A mower is carried by a hoop at its tail, and this part lines the well inside the hoop while letting fingers through to grip under it. From the ground under the rear axle (x left, y to the tail), the hoop's inner edge passes (±108, 17), (±90, 37), (±56, 51) and (0, 57) near z 307, and its lip hangs about 40 mm down, leaning inward by 6 degrees. The top cover's rear edge lies at y 9 in the middle and curves forward to (125, −16) and (−125, −20) at the sides; under it, the holder of a satellite antenna reaches back to y −4.5 in the middle. Two 4.2 mm screws at (±70, 14) go down into posts under a tail cover at z 230. The hoop takes the carrying load; sun, rain and leaves get in. Yearly need: 60,000.

As the hoop carries the weight, the tray only has to look tidy and stay out of the hand's way. I mould it in ASA with a wall of 2.2 mm.

Its side follows the hoop's lip with a gap of 0.3 mm, and its front edge runs under the top cover to y −2, so no gap shows in the middle. At the front corners the cover's edge curves away from that line and would leave an open triangle, about 10 mm deep on the left and 15 mm on the right. So the front edge goes forward to y −25 outside x ±80; between them the antenna's holder is in the way.

The floor is at z 270. At z 264, close to the lip's lower edge, its underside would lie 2 to 3 mm below that edge where the fingers grip, so they would lift by the tray and its two screws. At z 268 it would clear the edge by only about 1 mm, which soft fingertips take up. With the floor at z 270 the underside is at z 267.8, about 3 mm above the edge, and the fingers meet the lip first.

The floor has an opening 104 mm wide and about 40 mm deep, with its corners rounded by 8 mm. The rear ones lie beside the outer fingers and would press on them if they were left sharp. Four fingers pass it and close round the lip from below. Rain and leaves fall through the same hole.

Two hollow legs reach from the floor down to z 230. The screws sit at their bottom, out of the way of the fingers, and are driven from above. In legs closed at the foot, rain would stand more than 30 mm deep over the screws. So each has a notch in its wall, 3 mm wide and 6 mm high from the foot up, on the side toward the tail, where it lets the water out onto the tail cover.

The part in build123d (millimetres):

```python
"""Hoop tray."""

import math
from functools import cache
from build123d import *

WALL = 3  # bottom of the legs, under the screws' heads
DRAFT = 1  # degrees
LARGE = dict(boss=9.5, pilot=3.3, clear=4.6, well=10)  # thread-forming screws
HEIGHT, CREST_Y, CROWN_R = 307, 50, 2000  # the back is highest at CREST_Y and crowned across
BACK_FALL, BACK_EASE = 3.9e-4, 3.2e-7  # its fall toward the nose, by the square and the cube of the distance
SILL = 140  # lower edge of the shell
RIM_DROP = 3  # the top cover lies on the shell's rim
SHELL_NOSE = [(140, -503, 143, -490, 186, 152, -440, 133, -421, 5), (162, -487, 163, -474, 189, 168, -421, 145, -405, 5)]
SHELL_LEFT = [(188, -464, 186, -453, 193, 174, -406, 149, -394, 5), (213, -435, 208, -427, 197, 176, -391, 150, -382, 5),
              (229, -404, 224, -399, 202, 177, -374, 151, -368, 5), (237, -365, 231, -363, 210, 177, -349, 151, -347, 5),
              (240, -305, 233, -305, 222, 176, -300, 150, -300, 12), (241, -230, 232, -230, 236, 174, -230, 148, -230, 25),
              (238, -152, 226, -152, 247, 170, -152, 144, -155, 32), (223, -94, 212, -97, 260, 163, -91, 138, -96, 33),
              (199, -30, 189, -34, 273, 149, -33, 128, -40, 34)]
SHELL_RIGHT = [(188, -464, 186, -453, 193, 181, -405, 159, -389, 5), (213, -435, 208, -427, 198, 194, -387, 172, -372, 5),
               (229, -404, 224, -398, 206, 208, -368, 186, -354, 5), (237, -365, 232, -362, 221, 222, -343, 197, -334, 5),
               (239, -305, 232, -305, 238, 228, -300, 202, -300, 10), (239, -230, 231, -230, 246, 221, -228, 196, -232, 20),
               (238, -152, 227, -152, 249, 199, -148, 175, -157, 28), (223, -94, 213, -97, 262, 176, -88, 153, -97, 32),
               (199, -30, 189, -34, 273, 152, -30, 131, -39, 34)]
SHELL_HOOP = [(165, 37, 155, 31, 280, 124, 27, 108, 17, 38), (133, 74, 126, 65, 281, 101, 53, 90, 37, 42), (80, 98, 76, 88, 282, 61, 70, 56, 51, 42)]
SHELL_TAIL = (0, 106, 0, 96, 282, 0, 77, 0, 57, 42)
TRAY_FRONT, TRAY_FLOOR, TRAY_WALL = -2, 270, 2.2  # the well inside the hoop, for the hand; its floor's underside stays above the lip's edge
TRAY_CORNER = (80, -25)  # outside this x the front edge goes forward to this y, under the top cover's curved edge
TRAY_SCREWS, HAND_HOLE = [(70, 14), (-70, 14)], (104, 6, 44)  # fingers pass the floor and grip under the hoop: width, front edge, rear corners
LEG_NOTCH = (3, 6)  # lets the rain out of a leg: width, height
TAIL_TOP = 230


def slope(degrees):
    return math.tan(math.radians(degrees))


def boss(d, root, tip, at=(0, 0), draft=DRAFT):
    """A drafted round, d across at its tip."""
    radii = (d / 2 + abs(tip - root) * slope(draft), d / 2)
    return Solid.make_cone(*radii[:: 1 if tip > root else -1], abs(tip - root), Plane((at[0], at[1], min(root, tip))))


def bosses(d, root, tip, places, draft=DRAFT):
    return [boss(d, root, tip, at, draft) for at in places]


def outline(points, r=0.0, plane=Plane.XY):
    with BuildSketch() as sketch:
        turn = sum(a[0] * b[1] - a[1] * b[0] for a, b in zip(points, [*points[1:], points[0]]))
        Polygon(*(points if turn > 0 else points[::-1]), align=None)
        if r:
            fillet(sketch.vertices(), r)
    return plane * sketch.face()


def oblong(x0, x1, y0, y1, grow=0.0):
    return [(min(x0, x1) - grow, min(y0, y1) - grow), (max(x0, x1) + grow, min(y0, y1) - grow), (max(x0, x1) + grow, max(y0, y1) + grow),
            (min(x0, x1) - grow, max(y0, y1) + grow)]


def ruled(*faces):
    return Solid.make_loft([face.outer_wire() for face in faces], ruled=True)


def pad(x0, x1, y0, y1, root, tip, r=0.0, draft=DRAFT):
    """A drafted block with rounded corners, of the given size at its tip."""
    grow = abs(tip - root) * slope(draft)
    return ruled(outline(oblong(x0, x1, y0, y1, grow), r and r + grow, Plane.XY.offset(root)), outline(oblong(x0, x1, y0, y1), r, Plane.XY.offset(tip)))


def prism(face, way):
    return Solid.extrude(face, Vector(way))


def along_z(points, z0, z1, r=0.0):
    return prism(outline(points, r, Plane.XY.offset(z0)), (0, 0, z1 - z0))


def faired(lines, steps=3):
    """Feature lines through the same stations, with more points on each."""
    marks = [0.0]
    for k in range(1, len(lines[0])):
        marks.append(marks[-1] + sum(math.dist(line[k - 1], line[k]) for line in lines) / len(lines))
    fine = [a + (b - a) * i / steps for a, b in zip(marks, marks[1:]) for i in range(steps)] + marks[-1:]
    curves = [Edge.make_spline([Vector(p) for p in line], parameters=marks).geom_adaptor() for line in lines]
    return [[Vector(curve.Value(u)) for u in fine] for curve in curves], fine


def back(x, y):
    """Height of the mower's back."""
    run = CREST_Y - y
    return HEIGHT - BACK_FALL * run**2 + BACK_EASE * run**3 - x * x / (2 * CROWN_R)


@cache
def under_back(drop):
    """All that lies more than drop under the back."""
    sections = []
    for y in range(-540, 141, 85):
        left, top, right = (Vector(x, y, back(x, y) - drop) for x in (270, 0, -270))
        feet = [right, Vector(right.X, y, 100), Vector(left.X, y, 100), left]
        sections.append(Wire([Edge.make_three_point_arc(left, top, right), *(Edge.make_line(a, b) for a, b in zip(feet, feet[1:]))]))
    return Solid.make_loft(sections)


@cache
def shell_lines():
    """Foot, crease, top edge, inner edge of the rim, and lip."""
    left, right = SHELL_NOSE + SHELL_LEFT + SHELL_HOOP, SHELL_NOSE + SHELL_RIGHT + SHELL_HOOP
    rows = [(1, s) for s in left] + [(1, SHELL_TAIL)] + [(-1, s) for s in right[::-1]]
    (foot, crease, edge, rim), marks = faired([[(k * s[0], s[1], SILL - 10) for k, s in rows], [(k * s[2], s[3], s[4]) for k, s in rows],
                                               [(k * s[5], s[6], 0) for k, s in rows], [(k * s[7], s[8], s[9]) for k, s in rows]])
    lip = []
    for k, (outer, inner) in enumerate(zip(edge, rim)):
        drop, depth = RIM_DROP * min(max((60 - outer.Y) / 50, 0), 1), max(inner.Z, 5)
        inward = Vector(inner.X - outer.X, inner.Y - outer.Y).normalized()
        edge[k], rim[k] = (Vector(p.X, p.Y, back(p.X, p.Y) - drop) for p in (outer, inner))
        lip.append(rim[k] + inward * depth * slope(6) - Vector(0, 0, depth))
    return [foot, crease, edge, rim, lip], marks


def tray_body(wall):
    """The well that the hoop's lip leaves or, with wall, the room inside the tray."""
    (*_, rim, lip), marks = shell_lines()
    rows = [(top, foot, mark) for top, foot, mark in zip(rim, lip, marks) if top.Y > -120]

    def level(z):
        points = [top + (foot - top) * ((top.Z - z) / (top.Z - foot.Z)) + Vector(foot.X - top.X, foot.Y - top.Y).normalized() * (wall + 0.3) for top, foot, _ in rows]
        return Face(Wire([Edge.make_spline(points, parameters=[row[2] for row in rows]), Edge.make_line(points[-1], points[0])]))

    floor = TRAY_FLOOR - TRAY_WALL + wall
    side, corner = TRAY_CORNER[0] + wall, TRAY_CORNER[1] + wall
    holder = pad(-side, side, -100, TRAY_FRONT + wall, HEIGHT + 5, TRAY_FLOOR - 5, draft=-DRAFT)  # room for the antenna's holder
    return (ruled(level(floor), level(HEIGHT + 2)) & pad(-200, 200, corner, 100, HEIGHT + 5, TRAY_FLOOR - 5)) - holder


half, front, rear = HAND_HOLE[0] / 2, *HAND_HOLE[1:]
opening = [(-half, front), (half, front), (half, rear), (0, rear + 14), (-half, rear)]  # between its rounded rear corners it follows the lip

with BuildPart() as part:
    add(tray_body(0))
    add(under_back(RIM_DROP), mode=Mode.INTERSECT)
    add(bosses(14.5, TRAY_FLOOR - 1, TAIL_TOP, TRAY_SCREWS))
    add(tray_body(TRAY_WALL), mode=Mode.SUBTRACT)
    add(bosses(LARGE["well"], TRAY_FLOOR + 1, TAIL_TOP + WALL, TRAY_SCREWS), mode=Mode.SUBTRACT)
    add(tray_body(TRAY_WALL + 1).moved(Pos(Z=-6)) & along_z(opening, 250, TRAY_FLOOR + 2, 8), mode=Mode.SUBTRACT)
    add([along_z(oblong(x - LEG_NOTCH[0] / 2, x + LEG_NOTCH[0] / 2, y + LARGE["well"] / 2 - 0.5, y + 9), TAIL_TOP - 1, TAIL_TOP + LEG_NOTCH[1])
         for x, y in TRAY_SCREWS], mode=Mode.SUBTRACT)  # toward the tail, clear of the screws' heads
    with Locations(*TRAY_SCREWS):
        Hole(LARGE["clear"] / 2, HEIGHT)

result = part.part
```
